In a toy's battery bay two AA cells lie side by side, 15 mm apart, pointing opposite ways. At one end they must be joined electrically: the minus of the left cell to the plus of the right one, seen from the cells with the bay's floor below.

Datum is the bay's floor, midway between the two cells. The cell centres are 7.5 mm to either side and 7.15 mm off the floor. The contact slides down into a slot 25.2 mm wide and 0.8 mm across, between rails that lap its edges by 1 mm and stand 12 mm high. In the floor, on the datum, is a hole 3.2 x 0.66 mm; the floor is 1.5 mm thick and can be reached from behind.

The plus end stops 0.9 mm short of the contact's face. On the minus side a coil spring, 4 mm inside, will be soldered on and must sit central. Current is up to 0.8 A. Cells get changed by parents, who pull upward. 60,000 a year.

One flat plate can do the whole job if its features are pressed out of the sheet. I stamp it from 0.5 mm brass C260, which draws well, solders well and carries 0.8 A without warming. Nickel plating keeps the contact faces clean.

The plate is 25 mm wide and 12 mm high, to fill the slot and the rails. For the plus end I press out a hollow cone 0.9 mm high and 2.4 mm across at its tip, which just closes the gap to the cell. For the spring there is a drawn spigot 3.95 mm across and 1 mm high. It enters the 4 mm coil and centres it for soldering.

To keep the plate down when a cell is pulled out, a tang 3 mm wide goes through the floor and is folded over behind it. Its end is narrowed so that it finds the hole. The outline's corners are rounded by 0.3 mm.

The model, in OpenSCAD:

```openscad
// Bridge contact. Y is up from the bay's floor; the cells lie toward -Z, so +X is on the left as seen from them.

$fn = 96;

WALL = 1.5;
REACH = 120;  // past the outside of any piece
CELL_D = 14.3;
CELL_PITCH = 15;
CONTACT_T = 0.5;
CONTACT_W = 10;
CONTACT_H = 12;
CONTACT_R = 0.3;
TANG_W = 3;
TANG_L = 6;
// the pip for a cell's plus, and the drawn spigot in a spring's end coil
PIP_D = 2.4;
PIP_H = 0.9;
SPIGOT_D = 3.95;
SPIGOT_H = 1;

pip_x = -CELL_PITCH / 2;
spigot_x = CELL_PITCH / 2;
wide = CONTACT_W + CELL_PITCH;
allowance = PI / 4 * CONTACT_T;
eps = 0.01;

// A symmetric outline from its half at +x.
function both_halves(half) =
    concat(half, [for (i = [len(half) - 1 : -1 : 0]) [-half[i].x, half[i].y]]);

// A round post or hole of diameter d at its start, which widens by its draft.
module post(at, length, d, draft = 0) {
    translate(at)
        cylinder(h = length, r1 = d / 2, r2 = d / 2 + length * tan(draft));
}

module rounded_outline(points, radius) {
    offset(r = radius) offset(delta = -radius)
        offset(r = -radius) offset(delta = radius)
            polygon(points);
}

// A contact plate, with its tang at -y.
module contact_outline() {
    rounded_outline(both_halves([
        [TANG_W / 2 - 0.5, -TANG_L],
        [TANG_W / 2, 1.5 - TANG_L],
        [TANG_W / 2, 0],
        [wide / 2, 0],
        [wide / 2, CONTACT_H]
    ]), CONTACT_R);
}

// The plate, down to the fold in its tang.
module plate() {
    linear_extrude(CONTACT_T)
        intersection() {
            contact_outline();
            translate([-wide, -WALL]) square([2 * wide, REACH]);
        }
}

// The quarter turn of the tang, about the edge of the bay's floor.
module bend() {
    translate([0, -WALL, 0])
        rotate([90, 0, 90])
            linear_extrude(TANG_W, center = true)
                polygon(concat(
                    [[0, 0], [eps, 0], [eps, CONTACT_T], [0, CONTACT_T]],
                    [for (i = [1 : 23]) CONTACT_T * [cos(90 + i * 90 / 24), sin(90 + i * 90 / 24)]],
                    [[-CONTACT_T, 0], [-CONTACT_T, -eps], [0, -eps]]
                ));
}

// The end of the tang, folded over behind the bay's floor.
module tip() {
    translate([0, -WALL, 0])
        rotate([90, 0, 0])
            linear_extrude(CONTACT_T)
                intersection() {
                    translate([0, WALL + allowance]) contact_outline();
                    translate([-wide, -REACH]) square([2 * wide, REACH]);
                }
}

// A plate with a pip for the plus and a spigot for the spring.
module contact() {
    difference() {
        union() {
            plate();
            bend();
            tip();
            post([pip_x, CELL_D / 2, -PIP_H], PIP_H + eps, PIP_D, 45);
            post([spigot_x, CELL_D / 2, -SPIGOT_H], SPIGOT_H + eps, SPIGOT_D);
        }
        post([pip_x, CELL_D / 2, CONTACT_T - PIP_H], PIP_H + eps, PIP_D, 45);
        post([spigot_x, CELL_D / 2, -SPIGOT_H - eps], SPIGOT_H + CONTACT_T + 2 * eps, SPIGOT_D - CONTACT_T);
    }
}

contact();
```
